A 19 mm wide camera hangs at the nose of a quadcopter between two holders, one on each of two round posts. The posts are 5 mm across and 36.5 mm apart, with 35 mm of height between the plates that they join. Each holder takes the camera's M2 side screws on its own side. It must bring them ahead of the plates, whose front edge is 5.8 mm in front of the post's axis. With no camera fitted, it must lie within the body, 23.5 mm from the centre line, and stay where it is put despite vibration. One shape should serve left and right. The yearly need is 4,000, for outdoor use.

The post itself can be the hinge if the holder is soft and grips it, so this is a sleeve with a flat ear, injection moulded in TPU.

- **Grip:** a band 8 mm long and 4.85 mm across stretches 0.15 mm over the 5 mm post. Past a 1 mm ramp at each end of the band, the bore is 5.2 mm or more. It widens from the band to both ends, so two cores can withdraw. The holding force is to be tested.
- **Height:** 34.6 mm, which leaves 0.2 mm at each plate.
- **Ear:** its face is 8.5 mm from the post's axis. Two holders leave 36.5 - 17 = 19.5 mm for the camera.
- **Screws:** four M2 clearance holes centre on a point 10.8 mm ahead of the axis, 5 mm ahead of the plates.
- **Both hands:** the shape is the same above and below its middle, so one mould makes both sides. The mould opens square to the ear.

The model, in build123d:

```python
"""Camera holder. A soft sleeve that turns stiffly on a front standoff; turned over, it serves the other side."""

from math import radians, tan
from build123d import *

POST_H = 35
M2_HOLE = 2.1
LEAD_IN = 0.3
FRONT_POST = (18.25, -132.7)
CAMERA_GAP = 19.5  # 19 mm micro camera, M2 side screws
HOLDER_D, HOLDER_PLAY = 10, 0.2
HOLDER_BORE, BORE_DRAFT = 5.2, 0.5
GRIP_D, GRIP_L, GRIP_RAMP = 4.85, 8, 1  # a band in the middle of the bore that is stretched over the standoff
HOLDER_H = POST_H - 2 * HOLDER_PLAY
EAR_FACE = FRONT_POST[0] - CAMERA_GAP / 2
EAR_T, EAR_START, EAR_END = 2.2, 4, 17.5
EAR_R = 3
WEB_OUTER, WEB_INNER = (1.5, 4), 6.5
EAR_HOLES_X, EAR_HOLES_ALONG, EAR_HOLES_UP = 10.8, 3.7, 9


def holder_bore():
    """Half of the sleeve's bore as (radius, z), from the middle of the grip band to one mouth."""
    mouth = HOLDER_BORE / 2 + (HOLDER_H / 2 - LEAD_IN - GRIP_L / 2 - GRIP_RAMP) * tan(radians(BORE_DRAFT))
    return [
        (GRIP_D / 2, 0),
        (GRIP_D / 2, GRIP_L / 2),
        (HOLDER_BORE / 2, GRIP_L / 2 + GRIP_RAMP),
        (mouth, HOLDER_H / 2 - LEAD_IN),
        (mouth + LEAD_IN, HOLDER_H / 2),
        (0, HOLDER_H / 2),
    ]


back = EAR_FACE - EAR_T
with BuildPart() as holder:
    with BuildSketch():
        Circle(HOLDER_D / 2)
        Polygon((0, 0), (HOLDER_D / 2, 0), (WEB_INNER, back), (EAR_END, back), (EAR_END, EAR_FACE), (EAR_START, EAR_FACE), WEB_OUTER, align=None)
    extrude(amount=HOLDER_H / 2, both=True)
    fillet(holder.edges().filter_by(Axis.Y).group_by(Axis.X)[-1], EAR_R)
    with BuildSketch(Plane.XZ):
        Polygon(*holder_bore()[1:], *[(r, -z) for r, z in reversed(holder_bore()[1:])], align=None)
    revolve(axis=Axis.Z, mode=Mode.SUBTRACT)
    with Locations(Plane.XZ), Locations((EAR_HOLES_X, 0)):
        with GridLocations(EAR_HOLES_ALONG, 0, 2, 1):
            Hole(M2_HOLE / 2)
        with GridLocations(0, EAR_HOLES_UP, 1, 2):
            Hole(M2_HOLE / 2)

result = holder.part
```
